- Carries a rack probe's circuit (0.07 W) and an air sensor that must read room temperature.
- Datum: case centre, mm, front −Y.
- Case: room 55.2×30.4, corners R2.9. Posts Ø4.76 at (22.9, −9) and (−22.9, 9) locate the board. A screen, outer corner (12.9, −1.6), boxes in the vented right rear corner; it has a gap 3.8 wide at X 23.5. Wire dividers reach Y −13.8 at X 5, 10, 15. Ribs carry the front edge at X −1.5 and 22.9.
- Jack: Ø3.1 pegs at X −16.4 and −5.0, Y −9.3; eight Ø0.5 tails, 1.27 pitch about X −10.7, alternately Y −2.9 and −0.4.
- Wire clamps: Ø1 pins at X 2.5, 7.5, 12.5, 17.5, Y −9; a screwdriver presses there with 30 N.
- Lamp: Ø0.5 leads, 2.54 apart in X about (1.6, 1.2).
- Quantity: 20,000 a year.

The sensor has to sit in the vented corner while the heat stays outside it. I cut the board back round the screen and leave a 3 mm neck, 8.6 mm long, ending in a 6 × 6.5 mm paddle for the sensor. The neck passes the 3.8 mm gap with 0.4 mm each side and has room for only a few thin tracks, so little heat follows.

The material is 1.6 mm FR4, drilled and routed in panels, with inside corners at 0.6 mm radius for the cutter. The outline is 54.8 × 30 mm. Two 5 mm holes fit the posts with 0.12 mm each side. The front edge steps back to Y −13.6 to clear the dividers.

The screwdriver's 30 N bends the strip between the front ribs. Beside the pin hole at X 12.5 it is 10.2 mm wide net and sees 30 × 24.4 / 4 / 4.35 = 42 MPa, which FR4 carries easily.

The model, in CadQuery:

```python
"""Board."""

import cadquery as cq

FIN = 1
TROUGH_Y = -9
LAMP_AT = (1.6, 1.2)
SLOT_X = 13.5
BOARD_L, BOARD_W, BOARD_T, BOARD_R = 54.8, 30, 1.6, 3
SCREW_X = 22.9
SCREWS_AT = [(SCREW_X, TROUGH_Y), (-SCREW_X, -TROUGH_Y)]
SPIGOT_HOLE = 5
SENSOR_AT, NECK, PADDLE, PADDLE_Y = (23.5, 11), 3, (6, 6.5), 9.75
SCREEN_AT = (SLOT_X - FIN / 2, -1.5)
CUT_GAP = 0.6
CUT_R = 0.6
JACK_X, JACK_Y = -10.7, -16.9
CONTACTS = 8
PEGS_AT = [(-5.715, 7.62), (5.715, 7.62)]
PEG_HOLE = 3.2
TAILS_AT = [((n - 3.5) * 1.27, 13.97 + 2.54 * (n % 2)) for n in range(CONTACTS)]
TAIL_HOLE = 0.76
TERMINAL_AT = (10, TROUGH_Y)
POLES, POLE_PITCH = 4, 5
TERMINAL_FRONT = 4.6
PIN_HOLE = 1.3
FACE_Y = TERMINAL_AT[1] - TERMINAL_FRONT
LEAD_PITCH = 2.54
LEAD_HOLE = 0.9


def is_board_corner(edge):
    """Whether an upright edge stands at a corner of the full rectangle."""
    c = edge.Center()
    return abs(c.x) > BOARD_L / 2 - 0.1 and abs(c.y) > BOARD_W / 2 - 0.1


def board_blank():
    """Cut back for the sensor's chamber, all but the tongue, and for the wire dividers."""
    corner = (SCREEN_AT[0] - CUT_GAP, SCREEN_AT[1] - CUT_GAP)
    chamber = cq.Workplane("XY", origin=(*corner, 0)).box(BOARD_L, BOARD_W, BOARD_T, centered=False)
    neck = cq.Workplane("XY", origin=(SENSOR_AT[0], corner[1], 0)).box(
        NECK, PADDLE_Y - corner[1], BOARD_T, centered=(True, False, False)
    )
    paddle = cq.Workplane("XY", origin=(SENSOR_AT[0], PADDLE_Y, 0)).box(
        *PADDLE, BOARD_T, centered=(True, True, False)
    )
    dividers = cq.Workplane("XY", origin=(TERMINAL_AT[0], FACE_Y - BOARD_W, 0)).box(
        (POLES - 1) * POLE_PITCH, BOARD_W, BOARD_T, centered=(True, False, False)
    )
    return (
        cq.Workplane("XY")
        .box(BOARD_L, BOARD_W, BOARD_T, centered=(True, True, False))
        .cut(chamber)
        .union(neck)
        .union(paddle)
        .cut(dividers)
        .edges("|Z")
        .filter(lambda e: not is_board_corner(e))
        .fillet(CUT_R)
        .edges("|Z")
        .filter(is_board_corner)
        .fillet(BOARD_R)
    )


board = (
    board_blank()
    .copyWorkplane(cq.Workplane("XY"))
    .pushPoints(SCREWS_AT)
    .circle(SPIGOT_HOLE / 2)
    .cutThruAll()
    .copyWorkplane(cq.Workplane("XY", origin=(JACK_X, JACK_Y, 0)))
    .pushPoints(PEGS_AT)
    .circle(PEG_HOLE / 2)
    .cutThruAll()
    .pushPoints(TAILS_AT)
    .circle(TAIL_HOLE / 2)
    .cutThruAll()
    .copyWorkplane(cq.Workplane("XY", origin=(*TERMINAL_AT, 0)))
    .rarray(POLE_PITCH, 1, POLES, 1)
    .circle(PIN_HOLE / 2)
    .cutThruAll()
    .copyWorkplane(cq.Workplane("XY", origin=(*LAMP_AT, 0)))
    .rarray(LEAD_PITCH, 1, 2, 1)
    .circle(LEAD_HOLE / 2)
    .cutThruAll()
)

result = board
```
